To set the tool axis of a palletizing arm to zero, a fitter lines up a pointer on the turning flange with a fixed mark on the reducer's case. Design the fixed mark.

- Datum: the tool-side face of the case's flange, z towards the tool, in mm.
- The case: flange Ø145, with a round nose of Ø122 standing on it.
- M6 screws hold the case on a circle of radius 66.5. The two at 22.5° either side of the mark may be replaced by longer ones; there is none between them.
- The pointer is a plate 36 wide, lying between 58 and 63 from the axis. Its end is at z 25, and it sweeps right round.
- No working load, only knocks, dust and splashes.
- One per robot, 300 a year.

The mark should need no holes of its own in the reducer, so the block shares the case's two screws. I mill it from square C45 bar and blacken it. Steel takes the clamping force of those screws and the odd knock.

The body is 14 thick. With a 6 mm head on top, the screws end at z 20 and the pointer passes 5 above them. Only a tongue in the middle rises further, to z 23, which leaves a 2 mm gap to the pointer. It is 18 wide, half the pointer's width, so the eye compares two equal overhangs of 9.

The inner side is hollowed to a 62.5 radius, whose centre lies 1.4 beyond the reducer's axis, so in the middle it clears the case's nose by only 0.1. The M6 screws have 0.3 of play in their holes, so the block may touch the nose; that does no harm, as both stand still. A wider gap would thin the 2 mm of steel between each hole and the hollow. The block is 68 long, which leaves about 5 of steel outside each Ø6.6 hole.

The part in CadQuery (millimetres):

```python
"""Zero block."""

import math
import cadquery as cq

CLEAR = {3: 3.4, 4: 4.5, 5: 5.5, 6: 6.6, 8: 9, 10: 11, 12: 13.5, 16: 17.5}


def polar(r, angle, centre=(0, 0)):
    return centre[0] + r * math.cos(math.radians(angle)), centre[1] + r * math.sin(math.radians(angle))


CASE_SCREWS = (66.5, 16, 6)  # circle's radius, count, thread

ZERO_T, ZERO_TONGUE = 14, (9, 23)  # thickness; half width and height of the tongue that faces the pointer
ZERO_SCREWS = [polar(CASE_SCREWS[0], 90 + s * 360 / CASE_SCREWS[1]) for s in (-1, 1)]
ZERO_PLAN = [(-34, 51.5), (0, 68.5), (34, 51.5), (34, 73), (-34, 73)]

piece = (
    cq.Workplane("XY")
    .polyline(ZERO_PLAN)
    .close()
    .extrude(ZERO_TONGUE[1])
    .edges(cq.selectors.NearestToPointSelector((0, 68.5, ZERO_TONGUE[1] / 2)))
    .fillet(62.5)
    .edges("|Z and <Y")
    .fillet(1)
    .edges("|Z and >Y")
    .fillet(3)
)

# shoulders beside the tongue
piece = piece.cut(
    cq.Workplane("XY", origin=(0, 0, ZERO_T))
    .pushPoints([(s * (ZERO_TONGUE[0] + 15), 60) for s in (-1, 1)])
    .rect(30, 40)
    .extrude(16)
)

# screw holes
piece = piece.cut(
    cq.Workplane("XY", origin=(0, 0, -1))
    .pushPoints(ZERO_SCREWS)
    .circle(CLEAR[CASE_SCREWS[2]] / 2)
    .extrude(ZERO_T + 2)
)

result = piece
```
